The purge inlet of a wafer pod needs a check valve that lets 5 to 20 l/min of nitrogen or dry air in from below, opens at about 10 mbar and shuts by itself when the nozzle leaves. Its seat is the flat top of a plastic web, 2 mm thick, with a 3 mm hole in the centre and six more 3 mm holes centred 4.4 mm from the axis. Above the web there is a bore of 28.4 mm with a filter 3.2 mm up, and below it 8 mm are free; the valve is replaced together with the cartridge round it and has to bear ultrapure water and 70 C, and one a pod makes 20,000 a year.

A check valve needs a plate that covers the holes and a spring that shuts it. An umbrella of FKM does both jobs in one pressed piece.

The web's holes reach 5.9 mm from the axis. The disc is 15.2 mm across and seals on a ring from 7.0 to 7.6 mm radius, so it covers them with 1.1 mm to spare. The rim is moulded 0.3 mm below the seat, which keeps it pressed shut. At 10 mbar the gas lifts with 0.001 N/mm2 x 154 mm2 = 0.15 N; whether the rim opens there is to be tested.

The six holes have 42 mm2 together. A rim of 48 mm circumference matches that with 0.9 mm of lift, which fits under the filter.

A 2.9 mm stem passes the centre hole, and a 4 mm bead snaps in behind the web. The bead tapers to 2.2 mm, so that it finds the hole. The parting lies above the sealing rim.

CAD program (CadQuery, mm):

```python
"""Valve flap. Umbrella check valve: its bead snaps through the sleeve's web, its rim, drawn free, presses on the web at z = 0."""

import cadquery as cq

WEB_T = 2
FLAP_R = 7.6
FLAP_PRELOAD = 0.3
section = [(0, 1.7), (0, -4.5), (1.1, -4.5), (2, -WEB_T - 0.3), (2, -WEB_T), (1.45, -WEB_T), (1.45, 0.8), (2.5, 0.8), (FLAP_R - 0.6, -FLAP_PRELOAD),
           (FLAP_R, -FLAP_PRELOAD), (FLAP_R, 0.8 - FLAP_PRELOAD), (2.5, 1.7)]

result = cq.Workplane("XZ").polyline(section).close().revolve(360, (0, 0), (0, 1))
```
